This is the floor of an indoor cleaning robot that weighs 120 kg with water. Measure x rearwards and y sideways from a centre-line point 85 mm ahead of the drive axle. Frame pieces, all 4.76 mm thick, meet it at:
- wheel legs (37 and 133, ±134)
- castor cradle (-298, ±62)
- squeegee hangers (0, ±104)
- bulkhead (-169, ±150)
- tank uprights (18 and 197, ±130)
- battery rails (-136 and -16, ±140)

M6 body screws sit at (-268, ±176) and (227, ±191). Lift actuators pass at (-193, 0) and (222, 0), fan air at (110, 60), exhaust at (110, -16). Pumps, brackets and cables add holes from their own drawings, many for M5 screws. The body covers x -347 to 310 and y ±267; a lashing point may reach 360. Leaks must drain. 1,500 a year.

Everything meets this piece at a known point, so one flat plate can also be the welding jig. I laser cut it from 4.76 mm mild steel. The frame pieces have 14 mm tabs, and the plate has slots 0.25 mm larger.

If all 1,177 N stood midway over the 383 mm between castor and axle, the bending would be 113 N m. Across 485 mm of plate that is about 62 MPa, before the upright pieces stiffen it.

The plate is thick enough for about six M5 threads, so brackets and fan screw straight in without nuts. The outline follows the body inside its edge and runs on to x = 344 as a tongue with an 18 x 58 mm lashing eye. A 50 mm square opening beside the exhaust lets leaks out.

It is too large for the tumbler, so the edges are brushed by hand. It is powder coated after welding, since the underside is splashed.

The part in build123d (millimetres):

```python
"""Chassis."""

import math
from build123d import *

UP, DOWN, AHEAD, BEHIND, LEFT, RIGHT = (0, 0, 1), (0, 0, -1), (-1, 0, 0), (1, 0, 0), (0, -1, 0), (0, 1, 0)
SIDES = (-1, 1)
PLAN = Plane.XY
FRONT = Plane.YZ
SHEET = 3.04
PLATE = 4.76
THICK = 12.7
CLEAR = {3: 3.4, 4: 4.5, 5: 5.5, 6: 6.6, 8: 9}
TAB = 14
TAB_PLAY = 0.25
HOSE_D = 14
FOOT_Z = 209
BODY_BOLTS = [(x, side * y) for x, y in ((-268, 176), (227, 191)) for side in SIDES]
NOZZLE_Z = 299
SKIRT_XS = (-160, 178)
SKIRT_Y = 225
WELL_X = -228
WELL_Y = 220
CHASSIS = [(-329, 70, 80), (-280, 186, 40), (-200, 229, 100), (-90, 243, 200), (135, 242, 100), (240, 202, 40), (290, 100, 60), (292, 42, 8), (344, 42, 14)]
UNDER_Z = FOOT_Z - PLATE
BUMPER_BRACKET_PITCH = 36
BUMPER_BRACKET_X = WELL_X + BUMPER_BRACKET_PITCH / 2
BULKHEAD_X = -171
UPRIGHT_XS = (16, 195)
SHELF_Z = 363
BATTERY_X = -76
BATTERY_SIZE = (168, 380, 134)
FAN_AT = (110, 60)
EXHAUST_AT = (110, -16)
DOCK_DRAIN_AT = (88, 150)
DRAIN_PASS_AT = (232, 131)
PUMP_AT, VALVE_AT, STRAINER_AT = (172, -75), (60, -75), (172, 60)  # what carries water stands behind the battery, away from the electrics
AXLE_X = 85
WHEEL_R = 85
LEG_Y = 169
SWIVEL_X = -298
DECK_PLATE_Z = 58
LINK_Y, SIDE_PLAY = 57.5, 1  # outside of the links, and the play on each side of a pivot between bent or welded walls
CRADLE_Y = LINK_Y + 1 + SIDE_PLAY
SPRING_X = -80
LUG_PIN = 37
LUG_REACH = 22
DECK_TOP = DECK_PLATE_Z + PLATE
DECK_PIN = (BULKHEAD_X - LUG_REACH, 0, DECK_TOP + LUG_PIN)
SWING_Z = 64
SHOULDER = 16
ARM_X, ARM_Z, ARM_Y, ARM_FLOOR = 10, 150, 100, SWING_Z + SHOULDER
ARM_PIN = (UPRIGHT_XS[1] + PLATE + LUG_REACH, 0, ARM_FLOOR + PLATE + LUG_PIN)


def both(half, axis=0):
    """A whole outline from its half, mirrored in the coordinate given."""
    return half + [tuple(-v if k == axis else v for k, v in enumerate(corner)) for corner in half[::-1]]


def oblong(width, height, radius, u=0, v=0):
    return [(u + a * width / 2, v + b * height / 2, radius) for a, b in ((-1, -1), (1, -1), (1, 1), (-1, 1))]


def cornered(corners, grow=0):
    """The face inside corners (u, v, radius), grown all round."""
    points = [Vector(u, v) for u, v, _ in corners]
    hand = math.copysign(1, sum(a.cross(b).Z for a, b in zip(points, points[1:] + points[:1])))
    turns = []
    for k, point in enumerate(points):
        into, onward = (point - points[k - 1]).normalized(), (points[(k + 1) % len(points)] - point).normalized()
        point += (into + onward).cross(Vector(0, 0, hand)) * grow / (1 + into.dot(onward))
        radius = max(corners[k][2] + grow * math.copysign(1, into.cross(onward).Z * hand), 0) if corners[k][2] else 0
        half = math.acos(into.dot(onward)) / 2
        turns.append((point - into * radius * math.tan(half), point + (onward - into).normalized() * radius * (1 / math.cos(half) - 1), point + onward * radius * math.tan(half)))
    edges = []
    for before, turn in zip(turns[-1:] + turns, turns):
        edges += [Edge.make_line(before[2], turn[0])] if (before[2] - turn[0]).length > 1e-4 else []
        edges += [Edge.make_three_point_arc(*turn)] if (turn[0] - turn[2]).length > 1e-4 else []
    return Face(Wire(edges))


def slab(corners, plane, start, end, grow=0):
    """An outline on a plane, drawn out from start to end along the plane's normal."""
    return Solid.extrude(plane.offset(start) * cornered(corners, grow), plane.z_dir * (end - start))


def seat(point, way=UP, across=None):
    """A place whose z points along way: out of the work, for a screw."""
    return Location(Plane(point, x_dir=across, z_dir=way))


GROMMET_D = 32
MEDIUM_GROMMET_D = 19
DRAIN_PORT_D = 25
FAN_FEET = ((-50, 50), (50, -50))
FAN_SCREWS = [seat((FAN_AT[0] + x, FAN_AT[1] + y, FOOT_Z + 12)) for x, y in FAN_FEET]
SKIRT_BRACKETS = [seat((x, side * SKIRT_Y, UNDER_Z), UP, (side, 0, 0)) for side in SIDES for x in SKIRT_XS]
BATTERY_BRACKETS = [seat((BATTERY_X, side * BATTERY_SIZE[1] / 2, FOOT_Z), DOWN, (side, 0, 0)) for side in SIDES]  # two more of the skirts' brackets
BRACKET_HOLES = (-27, -42)
BUMPER_BRACKETS = [seat((BUMPER_BRACKET_X, side * WELL_Y, UNDER_Z), UP, (side, 0, 0)) for side in SIDES]
BUMPER_COLUMNS = [side * BUMPER_BRACKET_PITCH / 2 for side in SIDES]
BRACKET_SCREWS = [at * seat((u, v, -PLATE), DOWN) for brackets, columns in ((SKIRT_BRACKETS, [0]), (BUMPER_BRACKETS, BUMPER_COLUMNS), (BATTERY_BRACKETS, [0]))
                  for at in brackets for u in columns for v in BRACKET_HOLES]
GROMMETS = [Pos(x, y, UNDER_Z) for x, y in ((-232, -115), (-232, 115), (-278, 0), (172, 140))]
HOSE_GROMMETS = [Pos(x, y, UNDER_Z) for x, y in ((-218, -156), (60, 5))]
EXHAUST_D = 45
WET_PITCH = 52
PUMP, VALVE, DRAIN_PUMP = Pos(*PUMP_AT, FOOT_Z), Pos(*VALVE_AT, FOOT_Z), Pos(*DOCK_DRAIN_AT, FOOT_Z) * Rot(0, 0, 90)
FILL_VALVE, STRAINER = seat((BULKHEAD_X, 80, NOZZLE_Z), AHEAD, UP), Pos(*STRAINER_AT, UNDER_Z)
WET_UNIT_SCREWS = [at * seat((0, side * WET_PITCH / 2, -PLATE), DOWN) for at in (PUMP, VALVE, DRAIN_PUMP, FILL_VALVE) for side in SIDES]
STRAINER_EARS = [seat((side * 17, -side * 17, -5), DOWN) for side in SIDES]
STRAINER_SCREWS = [STRAINER * at for at in STRAINER_EARS]
SPRING_SEATS = [seat((SPRING_X, 0, UNDER_Z), DOWN), seat((SPRING_X, 0, DECK_TOP))]
LEG_SIZE, HANGER_Y, UPRIGHT_H = (100, 50), ARM_Y + 1 + SIDE_PLAY, SHELF_Z - SHEET - FOOT_Z
TABS = {"leg": [seat((side * (LEG_SIZE[0] - PLATE) / 2, -35, UNDER_Z - WHEEL_R), DOWN, RIGHT) for side in SIDES], "cradle": [seat((SWIVEL_X, side * (CRADLE_Y + PLATE / 2), UNDER_Z), DOWN, BEHIND) for side in SIDES],
        "hanger": [seat((-10, UNDER_Z - ARM_Z, PLATE / 2), LEFT, BEHIND)], "bulkhead": [seat((BULKHEAD_X + PLATE / 2, side * 150, FOOT_Z), UP, RIGHT) for side in SIDES],
        "upright's foot": [seat((side * 130, 0, PLATE / 2), RIGHT, BEHIND) for side in SIDES], "upright's head": [seat((side * 60, UPRIGHT_H, PLATE / 2), LEFT, BEHIND) for side in SIDES],
        "rail": [seat((side * 140, 0, 0), RIGHT, BEHIND) for side in SIDES], "stop": [seat((0, 0, PLATE / 2), RIGHT, BEHIND)],
        "hanging lug": [seat((0, 10, 0), BEHIND, RIGHT)], "lifting lug": [seat((0, -LUG_PIN, 0), RIGHT, BEHIND)],
        "bumper bar": [seat((BUMPER_BRACKET_X, side * (WELL_Y - PLATE), THICK / 2), (0, -side, 0), BEHIND) for side in SIDES]}
WHEEL_PLACES = [seat((AXLE_X, side * LEG_Y, WHEEL_R), UP, (side, 0, 0)) for side in SIDES]
HANGERS = [seat((ARM_X, y, ARM_Z), LEFT, BEHIND) for y in (-HANGER_Y, HANGER_Y + PLATE)]
UPRIGHTS = [Location(FRONT.offset(x)) * Pos(0, FOOT_Z) for x in UPRIGHT_XS]
RAILS = [seat((BATTERY_X + side * 60, 0, FOOT_Z), BEHIND, RIGHT) for side in SIDES]


def slots(name, places, host=Location(), thickness=PLATE):
    """For the tabs of a piece at these places, in the coordinates of the piece that stands at host."""
    return [host.inverse() * place * at * slab(oblong(TAB + TAB_PLAY, thickness + TAB_PLAY, 0), PLAN, -PLATE - 1, 1) for place in places for at in TABS[name]]


def in_plan(places):
    return [tuple(at.position)[:2] for at in places]


with BuildPart() as chassis:
    add(slab(both(CHASSIS, 1), PLAN, 0, PLATE))
    with BuildSketch():
        with Locations((DECK_PIN[0] - 14, 0)):
            RectangleRounded(64, 40, 12)  # the actuators pass
        with Locations((ARM_PIN[0] + 8, -18)):
            RectangleRounded(48, 80, 12)
        with Locations((324, 0)):
            RectangleRounded(18, 58, 8)  # lashing eye
        with Locations((FAN_AT[0], -85)):
            RectangleRounded(50, 50, 12)  # leaks drain here
        for places, d in (([FAN_AT], 64), ([EXHAUST_AT], EXHAUST_D + 1), ([DRAIN_PASS_AT], DRAIN_PORT_D + 0.5), ([STRAINER_AT], HOSE_D + 4), (in_plan(GROMMETS), GROMMET_D), (in_plan(HOSE_GROMMETS), MEDIUM_GROMMET_D),
                          (BODY_BOLTS, CLEAR[6]), (in_plan(WET_UNIT_SCREWS[:6]), CLEAR[5]), (in_plan(BRACKET_SCREWS + FAN_SCREWS + STRAINER_SCREWS + SPRING_SEATS[:1]), 5)):
            with Locations(places):
                Circle(d / 2)
    extrude(amount=PLATE, mode=Mode.SUBTRACT)
    for name, places in (("leg", WHEEL_PLACES), ("cradle", [Location()]), ("hanger", HANGERS), ("bulkhead", [Location()]), ("upright's foot", UPRIGHTS), ("rail", RAILS)):
        add(slots(name, places, Pos(0, 0, UNDER_Z)), mode=Mode.SUBTRACT)

result = chassis.part
```
